A switchgear compartment needs a roof flap that stays shut for years and opens upward when an internal arc raises the pressure. Volume: 300 a year.

Positions are from the cabinet's middle (x) and frame front (y), on the flat roof.
- Roof opening: x ±320, y 592 to 772
- M6 threads for steel bolts at x 0 and ±280, y 570
- M3 threads for two nylon bolts, meant to break, at x ±333, y 604
- Opening pressure about 2 kPa; the compartment's door is estimated to hold at least 12 kPa
- The open flap must stay attached to the roof
- Shut, it must keep out a 1 mm wire
- Free roof surface: x ±350, y 556 to 790
- Indoors, damp, with cold nights

The flap has to be the weakest wall of its compartment, yet not fly off. Steel bolts hold its front edge, nylon bolts hold it down behind them, and between the two it folds. It is a flat 2 mm blank of galvanised DX51D, 692 × 226 mm, laser-cut; only an arc ever bends it.

The fold line is a row of six slots, 3 mm wide, at y 582. Seven webs of 5 mm remain, so 35 mm of metal bends instead of 692. Unslotted, at a yield of 200 MPa, the sheet would resist with 692 × 2² / 4 × 200 ≈ 138 N·m. The gas gives 11.5 N·m per kPa, so that alone would take 12 kPa, all that the door is counted on to hold.

At 2 kPa the gas lifts with 0.002 × 640 × 180 ≈ 230 N, 100 mm behind the fold. The nylon bolts are only 22 mm behind it, so the lever works against them.

The slots lie over solid roof, 8.5 mm ahead of the opening, and don't breach the enclosure. The flap overlaps the opening by 26 mm at the sides and 12 mm at the rear.

The part in build123d (millimetres):

```python
"""Truck flap. The origin lies on the roof, at the middle of the opening's front edge, 592 behind the frame's front; y runs rearward, z up."""

import itertools
from build123d import *

RIGHT = (1, 0, 0)
REAR = (0, 1, 0)
UP = (0, 0, 1)
CUT = Mode.SUBTRACT
T = 2
ROOF_Z = 2250
VENTS = {"truck": (320, (592, 772)), "busbar": (320, (897, 1285)), "cable": (360, (1339, 1434))}  # roof openings: half width, and span along y
FLAP_BOLT, FLAP_FOLD, FLAP_LAP, FLAP_WING = 22, 10, 12, 26  # steel bolts and fold lie before the opening
SHEAR_ARM = {"truck": 22, "busbar": 100, "cable": 15}  # from the fold to the nylon bolts
FOLD_SLOTS, FOLD_SLOT, FOLD_WEB = 6, 3, 5
CLEAR = {3: 3.4, 4: 4.5, 5: 5.5, 6: 6.6, 8: 9, 10: 11, 12: 13.5, 16: 17.5}


def about(middle, size):
    return middle - size / 2, middle + size / 2


def grown(span, by):
    return span[0] - by, span[1] + by


def spread(first, last, count):
    return [first + (last - first) * k / (count - 1) for k in range(count)]


def ways(count, pitch):
    return spread(*about(0, (count - 1) * pitch), count)


def seat(way, x, y, z):
    """A place whose z axis points the given way."""
    return Plane((x, y, z), x_dir=REAR if way[0] else RIGHT, z_dir=way).location


def row(way, *coordinates):
    """Places at every combination of the x, y and z given."""
    return [seat(way, *point) for point in itertools.product(*(c if isinstance(c, (tuple, list)) else [c] for c in coordinates))]


def both(way, x, y, z):
    """A row on the right, then its mirror image on the left."""
    return row(way, x, y, z) + row((-way[0], *way[1:]), -x, y, z)


FLAP_AT = {name: Pos(0, span[0], ROOF_Z) for name, (_, span) in VENTS.items()}
FLAP_X = (-280, 0, 280)
FLAP_ROWS = {name: row(UP, FLAP_X, span[0] - FLAP_BOLT, ROOF_Z + T) for name, (_, span) in VENTS.items()}  # the steel bolts' places
SHEAR_BOLTS = [p for name, (half, span) in VENTS.items() for p in both(UP, half + FLAP_WING / 2, span[0] - FLAP_FOLD + SHEAR_ARM[name], ROOF_Z + T)]


def outline(corners, radius=0):
    with BuildSketch() as sketch:
        with BuildLine():
            Polyline(*corners, close=True)
        make_face()
        if radius:
            fillet(sketch.vertices(), radius)
    return sketch.sketch


def window(us, vs, radius=0):
    return outline([(us[0], vs[0]), (us[1], vs[0]), (us[1], vs[1]), (us[0], vs[1])], radius)


def slots(length, width, *middles, turn=0):
    with BuildSketch() as sketch:
        with Locations(*middles):
            SlotOverall(length, width, rotation=turn)
    return sketch.sketch


def prism(way, span, sketch, mode=Mode.ADD):
    """Extrudes a sketch over a span along a way. The sketch is drawn in the other two of x, y and z."""
    plane = Plane.YZ if way[0] else Plane.XZ if way[1] else Plane.XY
    extrude(Pos(Vector(way) * span[0]) * (plane * sketch), span[1] - span[0], dir=way, mode=mode)


def drill(places, d, at=Location(), span=(-9, 0)):
    """Holes under fasteners at these places, in a piece that stands at at."""
    with Locations(*[at.inverse() * p * Pos(0, 0, sum(span) / 2) for p in places]):
        Cylinder(d / 2, span[1] - span[0], mode=CUT)


vent = "truck"

half, (front, rear) = VENTS[vent]
width = 2 * (half + FLAP_WING)
pitch = (width - FOLD_WEB) / FOLD_SLOTS
with BuildPart() as cover:
    prism(UP, (0, T), window(about(0, width), grown((-FLAP_BOLT, rear - front), FLAP_LAP), 5))
    prism(UP, (0, T), slots(pitch - FOLD_WEB, FOLD_SLOT, *[(x, -FLAP_FOLD) for x in ways(FOLD_SLOTS, pitch)]), CUT)
    drill(FLAP_ROWS[vent], CLEAR[6], FLAP_AT[vent])
    drill(SHEAR_BOLTS, CLEAR[3], FLAP_AT[vent])

result = cover.part
```
